Close the underside of a micro servo and support its circuit board. Take the joint with the case above as z 0, its centre as origin, z up, in mm. The joint is 16.4 × 8.4 with 0.7 corners.

Tongues 0.6 wide come down from above along the inside of your walls, which should be 15.2 × 7.2 apart. Four at the sides, at x −5.3 and 3.92, reach −2.05 and bear on the board's top. Two at the ends, at y −1.6 and +1.6, reach −1.0.

The board is 0.4 thick and 6.9 wide and runs from x −7.4 to 4.3. Its corner by the screw at (−7.2, 3.2) is chamfered by 2.0, and its +x end is forked round the motor; its parts hang 1 mm below it. The motor's rear face, 3.9 across, is at (3.92, 0, −3.5) and must not drop out. Two 1.0 screws with heads 1.8 × 0.45 enter from below at (7.2, −3.2) and (−7.2, 3.2); nothing may stand proud of the base. Three 0.5 wires leave side by side at the −x end, near y 0.9, and must survive a tug. Dry use, 300,000 a year.

The motor sets the depth. A floor whose inside lies at −3.6 leaves 0.1 behind it and shuts it in; with 0.6 of thickness the base is at −4.2.

It is a PA6 moulding, open at the top and drawn along z. Four ledges rise under the side tongues to −2.55. The board lies between ledge and tongue with 0.1 of play, and its parts have 1.05 to 1.15 of height below it.

Each screw head sits in a corner recess 0.55 high, so it stays 0.1 inside the base. The floor steps up over the recess to keep 0.6 under the clamping load, and a post round the 1.2 hole carries that load to the joint. The step at (−7.2, 3.2) reaches under the board's edge and leaves only 0.5 to 0.6 there, so no 1 mm part may sit within 1.75 of that screw's axis.

The wires leave through a notch in the rim, 1.9 wide and 0.42 high. Closing the case squeezes them by 0.08, which takes a tug before the solder does. Since the notch opens at the rim, it needs no slide.

The part in build123d (millimetres):

```python
"""Bottom cover. Here z 0 is the base, and the joint with the case is at z 4.2."""

import math
from build123d import *

LENGTH = 16.4
WIDTH = 8.4
LOWER_SEAM = 4.2
CORNER_R = 0.7
EDGE_R = 0.15
BASE_EDGE_R = 0.25
SEAM_BREAK = 0.04
WALL = 0.6
INNER_R = 0.25
DRAFT = 0.5
RIB_DEPTH = 1.0
RIB_SETBACK = 0.8
SIDE_RIB_X = -5.3
SEAT_GAP = 0.1
PIN_X = 0.0
SCREW_X = 7.2
SCREW_Y = 3.2
RECESS_R, RECESS_H = 1.15, 0.55
SCREW_HOLE_D = 1.2
POST_R = 0.95
SCREW_SPOTS = [(SCREW_X, -SCREW_Y), (-SCREW_X, SCREW_Y)]
STAGES = [(0.16, 8, 41), (0.16, 9, 41), (0.26, 9, 22), (0.23, 7, 27)]
MOTOR_X = PIN_X + STAGES[0][0] * (STAGES[0][1] + STAGES[0][2]) / 2
BOARD_Z = 1.75
NOTCH_Y, NOTCH_W, NOTCH_H = 0.95, 1.9, 0.42  # the seam pinches the lead, which takes a pull off its joints
UP = (Align.CENTER, Align.CENTER, Align.MIN)
DOWN = (Align.CENTER, Align.CENTER, Align.MAX)


def level(z):
    return Plane.XY.offset(z)


def top_edges(builder):
    return builder.edges().group_by(Axis.Z)[-1]


def bottom_edges(builder):
    return builder.edges().group_by(Axis.Z)[0]


def drafted(plan, z0, z1, angle=DRAFT):
    """The plan drawn from z0 to z1, narrowing by the draft."""
    way = math.copysign(1, z1 - z0)
    with BuildPart() as prisms:
        for face in plan.faces():
            with BuildPart() as prism:
                extrude(level(z0) * face, abs(z1 - z0), dir=(0, 0, way))
                draft(prism.faces().filter_by(Plane.XY, reverse=True), Plane((0, 0, z0), z_dir=(0, 0, way)), angle)
    return prisms.part


def room(plan, z0, z1):
    """A pocket that opens at z0, with a rounded floor at z1."""
    with BuildPart() as pocket:
        add(drafted(plan, z0, z1))
        fillet(top_edges(pocket) if z1 > z0 else bottom_edges(pocket), EDGE_R)
    return pocket.part


def corner_plan(radius, spots):
    """Corners of the case, each rounded about its screw and running out past both walls."""
    side = radius + 2
    with BuildSketch() as plan:
        with Locations([(x + math.copysign(side / 2 - radius / 2, x), y + math.copysign(side / 2 - radius / 2, y)) for x, y in spots]):
            RectangleRounded(side + radius, side + radius, radius)
    return plan.sketch


def case_plan(inset=0.0, post_r=0.0, spots=SCREW_SPOTS):
    """The case's outline, set in by inset; with post_r it passes inside the posts at those spots."""
    with BuildSketch() as plan:
        RectangleRounded(LENGTH - 2 * inset, WIDTH - 2 * inset, max(CORNER_R - inset, INNER_R))
        if post_r:
            add(corner_plan(post_r, spots), mode=Mode.SUBTRACT)
    return plan.sketch


def side_rib_plan():
    with BuildSketch() as plan:
        with Locations([(x, side * (WIDTH / 2 - RIB_SETBACK)) for x in (SIDE_RIB_X, MOTOR_X) for side in (-1, 1)]):
            Rectangle(WALL, RIB_DEPTH)
    return plan.sketch


with BuildPart() as cover:
    add(drafted(case_plan(), LOWER_SEAM, 0))
    fillet(bottom_edges(cover), BASE_EDGE_R)
    chamfer(top_edges(cover), SEAM_BREAK)
    extrude(corner_plan(RECESS_R, SCREW_SPOTS), RECESS_H, dir=(0, 0, 1), mode=Mode.SUBTRACT)  # recesses for the screw heads

    # room, with a step over each recess, ledges for the board, screw holes and the lead's notch
    add(room(case_plan(WALL, POST_R), LOWER_SEAM, WALL), mode=Mode.SUBTRACT)
    with BuildSketch(level(WALL)):
        add(corner_plan(RECESS_R + WALL, SCREW_SPOTS))
        add(case_plan(WALL / 2), mode=Mode.INTERSECT)
    extrude(amount=RECESS_H)
    add(drafted(side_rib_plan(), WALL, BOARD_Z - SEAT_GAP))
    with Locations([(x, y, RECESS_H) for x, y in SCREW_SPOTS]):
        Cylinder(SCREW_HOLE_D / 2, LOWER_SEAM - RECESS_H, align=UP, mode=Mode.SUBTRACT)
    with Locations((-LENGTH / 2, NOTCH_Y, LOWER_SEAM)):
        Box(3 * WALL, NOTCH_W, NOTCH_H, align=DOWN, mode=Mode.SUBTRACT)

result = cover.part
```
